- Links a pump's crank to its diaphragm. The diaphragm's middle is clamped to the rod's end, and the rod rocks with it.
- Datum: the crank pin's axis.
- Crank end: ball bearing, 15 mm outside diameter, 4 mm wide, bonded in. It must sit at a fixed depth, with its middle in the rod's middle plane.
- Diaphragm end: a flat face 16 mm from the pin's axis. A 5 mm stem rests on it, pulled down by an M2.5 stud that reaches 5 mm into the rod.
- Crank throw 1.7 mm in a 24 mm round room, so the eye has 20.6 mm at most.
- Beyond it the rod passes a slot 10 mm wide.
- 20 N at 5,000 rpm; light weight keeps vibration down.

20 N hardly loads anything here: across the threaded shank it is 20 / 25 = 0.8 MPa. The bearing, the stud and the room set the sizes, and low mass sets the material, 6061-T6.

The eye is 18.6 mm across. That leaves 1.8 mm of wall round the bearing and 1 mm to the room's wall as it circles. The seat is 15.04 mm, with space for retaining compound. It ends at a 0.5 mm lip, which sets the bearing's depth, so a rod 5 mm thick holds the 4 mm bearing centrally.

The shank is 6 × 5 mm, enough for 1.25 mm of metal round an M2.5 thread and slim enough to rock in the slot. The tapped hole is 7.2 mm deep and stops 1.3 mm before the bearing seat. Radii of 3.5 mm blend shank and eye.

Outline and seat are milled in one set-up, which keeps them square to each other; the end is tapped in a jig.

The part in FreeCAD (millimetres):

```python
"""Connecting rod."""

import math

import FreeCAD as App
import Part
from FreeCAD import Vector

DOWN = Vector(0, 0, -1)
BREAK = 0.3  # chamfer on edges and lead-ins
TAP_DRILL = {2: 1.6, 2.5: 2.05, 3: 2.5, 4: 3.3, 5: 4.2}
ROD_L = 16
BOND = 0.04  # play of the seats that retaining compound fills
BEARING_D = 15
BEARING_W = 4
BEARING_SEAT_D = BEARING_D + BOND
ROD_T, ROD_EYE_D, ROD_LIP_D, ROD_SHANK, ROD_BLEND_R, ROD_THREAD, ROD_DEPTH = 5, 18.6, 13.8, 6, 3.5, 6.4, 7.2


def tapped_hole(d, thread, depth):
    """The room of a blind tapped hole, from z = 0 down."""
    hole = Part.makeCylinder(d / 2, thread, Vector(0, 0, 0), DOWN)
    core = Part.makeCylinder(TAP_DRILL[d] / 2, depth, Vector(0, 0, 0), DOWN)
    return hole.fuse(core).removeSplitter()


def rod_outline():
    eye_r = ROD_EYE_D / 2
    x = ROD_SHANK / 2
    # centre of the blend between eye and shank
    cx = x + ROD_BLEND_R
    cy = -math.sqrt((eye_r + ROD_BLEND_R) ** 2 - cx ** 2)
    k = eye_r / (eye_r + ROD_BLEND_R)
    a = (math.pi + math.atan2(-cy, -cx)) / 2
    mx = cx + ROD_BLEND_R * math.cos(a)
    my = cy + ROD_BLEND_R * math.sin(a)

    eye_right, eye_left = Vector(k * cx, k * cy, 0), Vector(-k * cx, k * cy, 0)
    shank_right, shank_left = Vector(x, cy, 0), Vector(-x, cy, 0)
    end_right, end_left = Vector(x, -ROD_L, 0), Vector(-x, -ROD_L, 0)
    edges = [
        Part.Arc(eye_right, Vector(0, eye_r, 0), eye_left).toShape(),
        Part.Arc(eye_left, Vector(-mx, my, 0), shank_left).toShape(),
        Part.LineSegment(shank_left, end_left).toShape(),
        Part.LineSegment(end_left, end_right).toShape(),
        Part.LineSegment(end_right, shank_right).toShape(),
        Part.Arc(shank_right, Vector(mx, my, 0), eye_right).toShape(),
    ]
    return Part.Face(Part.Wire(edges))


outline = rod_outline()
outline.translate(Vector(0, 0, -ROD_T / 2))
rod = outline.extrude(Vector(0, 0, ROD_T))

# bearing seat with its lead-in, and the lip below it
seat_depth = (ROD_T + BEARING_W) / 2
seat = Part.makeCylinder(BEARING_SEAT_D / 2, seat_depth, Vector(0, 0, ROD_T / 2), DOWN)
sink_r = BEARING_D / 2 + BREAK
sink_h = sink_r - BEARING_SEAT_D / 2
lead_in = Part.makeCone(sink_r, BEARING_SEAT_D / 2, sink_h, Vector(0, 0, ROD_T / 2), DOWN)
lip = Part.makeCylinder(ROD_LIP_D / 2, ROD_T + 2, Vector(0, 0, -ROD_T / 2 - 1))
rod = rod.cut(seat).cut(lead_in).cut(lip)

# thread in the end of the shank
thread = tapped_hole(2.5, ROD_THREAD, ROD_DEPTH)
thread.Placement = App.Placement(Vector(0, -ROD_L, 0), App.Rotation(Vector(1, 0, 0), 90))
rod = rod.cut(thread)

result = rod.removeSplitter()
Part.show(result)
```
